One side of a robot stand opens for work on the controller inside. We need its door, 1,000 a year.

Datum: the middle of that side, heights from the floor. The opening runs from −147 to +177 mm across and from 100 to 640 mm up. The frame around it is 454 mm wide.

Two weld-on lift-off hinges have their axis at +212 mm, 5 mm in front of the frame, at heights of 156 and 574 mm. Their pins are 14 mm long. Two magnets of 10 N each wait at −158 mm, at heights of 119 and 621 mm, 0.5 mm proud of the frame.

The stand's top plate overhangs the door with its underside at 690 mm. Its floor plate ends at 50 mm. The door must open without a key or tool and without a handle that catches clothing.

The magnets need steel and the hinges are welded on, so the door is flat S235 sheet, 2 mm thick and about 4 kg. Laser cutting gives it its outline and slot in one step, with no folds; only its edges are rounded afterwards.

It is 414 mm wide and 610 mm high, with 4 mm corners. Mounted from 60 to 670 mm up, it overlaps the opening all round. Lifting it 16 mm clears the 14 mm hinge pins and brings its top to 686 mm, still 4 mm under the top plate.

A hand slot replaces a handle. It is 28 mm wide and 100 mm high, enough for four fingers. Its centre lies at −130 mm, so its far edge at −144 just stays within the opening, where fingers can reach behind the sheet. The laser leaves the edges of the slot and of the sheet sharp, so they could cut the fingers that pull at the slot or lift the door off by its rim. Front and back, they are therefore all rounded by 0.5 mm, on an edge-rounding machine while the sheet is still flat, before the hinges are welded on.

From the hinge axis the magnets are 370 mm away and the slot 342 mm. Opening takes 20 × 370 / 342 = 22 N, an easy pull.

The model, in CadQuery:

```python
"""Door, seen from outside: x = 0 is the middle of the stand's side, y = 0 lies 365 mm above the floor, z = 0 is the door's back.

The hinges are at x = +212. HINGE_Y gives the same place along the stand's own y, which runs the other way.
"""

import cadquery as cq

DOOR_T = 2
DOOR_Z = (60, 670)
HINGE_Y = -212
DOOR_EDGE = 5
DOOR_W, DOOR_H = 2 * (-HINGE_Y - DOOR_EDGE), DOOR_Z[1] - DOOR_Z[0]
HAND_SLOT = (-130, 120, 28, 100)  # x, y, width, height
EDGE_R = 0.5  # on all edges of the front and back, which fingers pull at
w = DOOR_W
h = DOOR_H
t = DOOR_T
x, y, across, high = HAND_SLOT

result = (
    cq.Workplane("XY")
    .box(w, h, t, centered=(True, True, False))
    .edges("|Z")
    .fillet(4)
    .faces(">Z")
    .workplane(origin=(0, 0, 0))
    .pushPoints([(x, y)])
    .slot2D(high, across, 90)
    .cutThruAll()
    .faces("|Z")
    .edges()
    .fillet(EDGE_R)
)
```
